This cover closes the left gear train of a palm-sized toy. Origin on the ground at mid-body, x left, nose −y, mm. Positions are (y, z).

- Frame face: x = 10.6. Peg holes 1.52: slot (−11.3, 6), round (14.9, 9.4). Screws, 1.7 x 6: (−7, 6.7), in a boss that ends at x = 9, and (14.5, 15.4), in the face.
- Fixed 1 mm pins, ending at x = 11.5, locate the cover: (5, 11.85), (9.85, 11.85), (9.85, 7). Their gears end at x = 5.87, 8.35, 10.
- Axle: 2 mm at (5, 7), 250 rpm; its gear ends at x = 9.95. Wheel from x = 12; it loads this bearing with 18 N.
- Motor: 6 x 12, axis x = 4.8, z = 11.85, y −12.6 to −0.6; foam 3 thick presses it inward.
- Main board: underside z = 23, screw x = 13.4, y = 5.
- Face board: back at y = −12.1, z = 23.1, leaning back 20°; may get pushed in.
- Body rail below: z = 3.9.

200,000 yearly.

Since the axle runs straight in this cover, its material must be a bearing. Acetal is, and a precision injection mould holds the bores close enough for small gears.

The plate is 1 mm thick. The three pins place it, in bores of 1.08 mm. Two 1.4 mm pegs help it on, and the one in the slot keeps it from swinging.

Bosses reach in to 0.15 mm from each gear's end and act as thrust faces. The axle's boss also runs outward, to 0.15 mm from the wheel, for a longer bearing. The 18 N on that bore is roughly 6 MPa over 2 x 1.52 mm.

Two ribs form the outer half of the motor's cradle, with a seat for the foam between them. The lower edge rests on the body's rail. A boss outside carries the main board, and its upright pilot hole needs a slide. In front, a horn stands 0.3 mm behind the face board and stops it if pushed.

CAD program (CadQuery, mm):

```python
"""Left gearbox cover."""

from math import cos, radians, sqrt, tan
import cadquery as cq

DRAFT = 0.6
SEAM = 17
FACE_Y = -17
FACE_Z = 23.1
FACE_TILT = 20
DOME_BACK = -2.8
PLATE = 1
SCREW_L = 6
PILOT_D = 1.35
CLEAR_D = 1.9
HEAD_ROOM_D = 3.6
BOSS_D = 3.6
WELL_D = HEAD_ROOM_D + 1.9
MODULE = 0.3
PINION_TIP_R = 1.6
CENTRES = 4.85
COVER_PIN_PLAY = 0.08
TYRE_D = 14
TYRE_W = 3
TRACK = 27
AXLE_Y = 5
AXLE_Z = TYRE_D / 2
AXLE_D = 2
AXLE_BOSS_D = 4
AXLE_AT, SLOW_AT = (AXLE_Y, AXLE_Z), (AXLE_Y + CENTRES, AXLE_Z)
FAST_AT, CROWN_AT = (AXLE_Y + CENTRES, AXLE_Z + CENTRES), (AXLE_Y, AXLE_Z + CENTRES)
PIN_D = 1
PIN_BOSS_D = 3.3
RUN = 0.1
END_PLAY = 0.15
SPUR_L = 4.1
OUTPUT_FACE = 2.4
CROWN_DISC = 0.8
CROWN_TOOTH = 0.7
CROWN_L = 3.55
CROWN_DEPTH = 2 * MODULE
CROWN_PLAY = 0.02
MOTOR_L = 12
CRADLE_D = 6.05
CRADLE_L = 12.25
MOTOR_X, MOTOR_Y, MOTOR_Z = 4.8, AXLE_Y - 5.6, CROWN_AT[1]  # middle of the can's front face
CROWN_SEAT = MOTOR_X - PINION_TIP_R + CROWN_DEPTH - CROWN_TOOTH - CROWN_DISC
CROWN_X, FAST_X, SLOW_X, OUTPUT_X = CROWN_SEAT + CROWN_PLAY, 4.25, 5.9, 7.55  # neighbouring wheels lie more than both their end plays apart
BOX_WALL = 1
BOX_X = 10.6
BOX_ROOF = 17.1
BOX_BACK = 14.8
POCKET_FRONT = -10.6
CRADLE_RIBS, CRADLE_LOW = (-3.2, POCKET_FRONT - BOX_WALL / 2), 7.8
COVER_SCREW_AT, COVER_SCREW_X, REAR_SCREW_AT, COVER_BOTTOM, COVER_HORN = (-7, 6.7), BOX_X - 0.5, (14.5, 15.4), 3.9, 27
COVER_PEGS = [(-11.3, 6), (14.9, 9.4)]
COVER_PEG_D = 1.4
COVER_PEG_L = 2.5
BOARD = 0.8
CUSHION_H = 4
CUSHION_SEAT = 0.6
HORN_PLAY = 0.3
MAIN_Z, MAIN_SCREWS = 23, [(side * (BOX_X + BOX_WALL + BOSS_D / 2), AXLE_Y) for side in (1, -1)]
MAIN_PLAN = [(10.1, -10.9), (10.1, -8.4), (11.3, -8.4), (11.3, -3.2), (15.6, -3.2), (15.6, 14.8), (8.8, 14.8), (8.8, 18.6)]
FAR = 60
ALONG_X = cq.Location(cq.Plane.named("YZ"))


def post(x, y, z0, z1, d, taper=DRAFT):
    """A round boss or core pin, d across at z0, that narrows toward z1 by its draft."""
    foot, way, high = cq.Vector(x, y, z0), cq.Vector(0, 0, 1 if z1 > z0 else -1), abs(z1 - z0)
    if taper:
        return cq.Solid.makeCone(d / 2, d / 2 - high * tan(radians(taper)), high, foot, way)
    return cq.Solid.makeCylinder(d / 2, high, foot, way)


def bore(x, y, z0, z1, d, lead=0.3, taper=0):
    """A cored hole from its mouth at z0 to z1, with a lead-in."""
    return post(x, y, z0, z1, d, taper).fuse(post(x, y, z0, z0 + (lead if z1 > z0 else -lead), d + 1.5 * lead, 45))


def cross_bore(at, x0, x1, d, lead=0.3):
    """The same along x, at (y, z)."""
    return bore(*at, x0, x1, d, lead).moved(ALONG_X)


def stud(at, x0, x1, d, taper=DRAFT):
    """A boss along x, at (y, z)."""
    return post(*at, x0, x1, d, taper).moved(ALONG_X)


def cross_wall(y0, y1, z0, z1, x0, x1, taper=DRAFT):
    """A wall or rib on the outline at x0, drafted toward x1."""
    lean = abs(x1 - x0) * tan(radians(taper))
    return (
        cq.Workplane("YZ", origin=(x0, (y0 + y1) / 2, (z0 + z1) / 2))
        .rect(y1 - y0, z1 - z0)
        .workplane(offset=x1 - x0)
        .rect(y1 - y0 - 2 * lean, z1 - z0 - 2 * lean)
        .loft(ruled=True)
    )


def behind_face(z, play=HORN_PLAY):
    """The y of a point at the height z that lies play behind the face board."""
    return FACE_Y + (z - FACE_Z) * tan(radians(FACE_TILT)) + (PLATE + BOARD + play - DOME_BACK) / cos(radians(FACE_TILT))


def half_ring(at, x, lean):
    """The upper half of a ring around (y, z), drawn in by lean on all sides."""
    outer, inner = PIN_BOSS_D / 2 - 0.05 - lean, PIN_D / 2 + 0.25 + lean
    far, near = sqrt(outer**2 - lean**2), sqrt(inner**2 - lean**2)
    return (
        cq.Workplane("YZ", origin=(x, *at))
        .moveTo(far, lean)
        .threePointArc((0, outer), (-far, lean))
        .lineTo(-near, lean)
        .threePointArc((0, inner), (near, lean))
        .close()
        .val()
    )


def half_boss(at, x0, x1):
    """Half a boss, on the side away from the neighbouring gear: a thrust face for the gear on that pin."""
    return cq.Solid.makeLoft([half_ring(at, x0, 0), half_ring(at, x1, abs(x1 - x0) * tan(radians(DRAFT)))])


def motor_room():
    return cq.Solid.makeCylinder(CRADLE_D / 2, CRADLE_L, cq.Vector(MOTOR_X, MOTOR_Y, MOTOR_Z), cq.Vector(0, -1, 0))


# Outer bearings, the other half of the motor cradle, the main board's boss and a horn behind the face
out, back, front, half = BOX_X + BOX_WALL, BOX_BACK + BOX_WALL, MOTOR_Y - MOTOR_L - 0.2, BOX_WALL / 2
(bx, by), horn = MAIN_SCREWS[0], MAIN_PLAN[1][1] - 0.3
cover = (
    cq.Workplane("YZ", origin=(BOX_X, 0, 0))
    .polyline([(front, COVER_BOTTOM + 0.8), (front + 2, COVER_BOTTOM), (back - 3, COVER_BOTTOM), (back, COVER_BOTTOM + 1.5), (back, MAIN_Z), (horn, MAIN_Z),
               (horn, COVER_HORN), (behind_face(COVER_HORN), COVER_HORN), (behind_face(SEAM), SEAM), (front, SEAM - 1.5)])
    .close()
    .extrude(BOX_WALL)
    .union(stud(COVER_PEGS[1], BOX_X, out, COVER_PEG_D + 1.6, 0))
    .union(stud(REAR_SCREW_AT, BOX_X, out, BOSS_D + 0.2, 0))
    .cut(stud(REAR_SCREW_AT, BOX_X, out, CLEAR_D, 0))
)
for y in CRADLE_RIBS:
    cover = cover.union(cross_wall(y - half, y + half, CRADLE_LOW, BOX_ROOF - BOX_WALL - 0.15, BOX_X, MOTOR_X + 0.1))
cover = cover.union(cross_wall(CRADLE_RIBS[1], CRADLE_RIBS[0], MOTOR_Z - CUSHION_H / 2, MOTOR_Z + CUSHION_H / 2, BOX_X, BOX_X - CUSHION_SEAT))
cover = cover.cut(motor_room())

# Bearing bosses and thrust faces
slow_end, fast_end, axle_end = SLOW_X + SPUR_L + END_PLAY, FAST_X + SPUR_L + END_PLAY, OUTPUT_X + OUTPUT_FACE + END_PLAY
pins = ((CROWN_AT, slow_end), (FAST_AT, fast_end), (SLOW_AT, slow_end))
for at, x in pins:
    cover = cover.union(stud(at, BOX_X, x, PIN_BOSS_D))
cover = (
    cover.union(stud(AXLE_AT, BOX_X, axle_end, AXLE_BOSS_D))
    .union(stud(AXLE_AT, out, (TRACK - TYRE_W) / 2 - END_PLAY, AXLE_BOSS_D))
    .union(half_boss(CROWN_AT, slow_end, CROWN_X + CROWN_L + END_PLAY))
)
for at, x in pins:
    cover = cover.cut(cross_bore(at, x, out, PIN_D + COVER_PIN_PLAY))
cover = cover.cut(cross_bore(AXLE_AT, axle_end, TRACK / 2, AXLE_D + RUN))

# Pegs and the sunk seat of the front screw
for at in COVER_PEGS:
    cover = cover.union(stud(at, BOX_X, BOX_X - COVER_PEG_L, COVER_PEG_D, 0))
cover = (
    cover.union(stud(COVER_SCREW_AT, BOX_X, COVER_SCREW_X - 1.1, WELL_D - 0.2))
    .cut(stud(COVER_SCREW_AT, COVER_SCREW_X, FAR, HEAD_ROOM_D, 0))
    .cut(stud(COVER_SCREW_AT, 0, FAR, CLEAR_D, 0))
)

# Boss for the main board
board_boss = (
    cq.Workplane("XY", origin=(bx, by, MAIN_Z))
    .moveTo(out - bx, -BOSS_D / 2)
    .lineTo(0, -BOSS_D / 2)
    .threePointArc((BOSS_D / 2, 0), (0, BOSS_D / 2))
    .lineTo(out - bx, BOSS_D / 2)
    .close()
    .extrude(-SCREW_L)
)
cover = cover.union(board_boss).cut(bore(bx, by, MAIN_Z, MAIN_Z - SCREW_L, PILOT_D))

result = cover
```
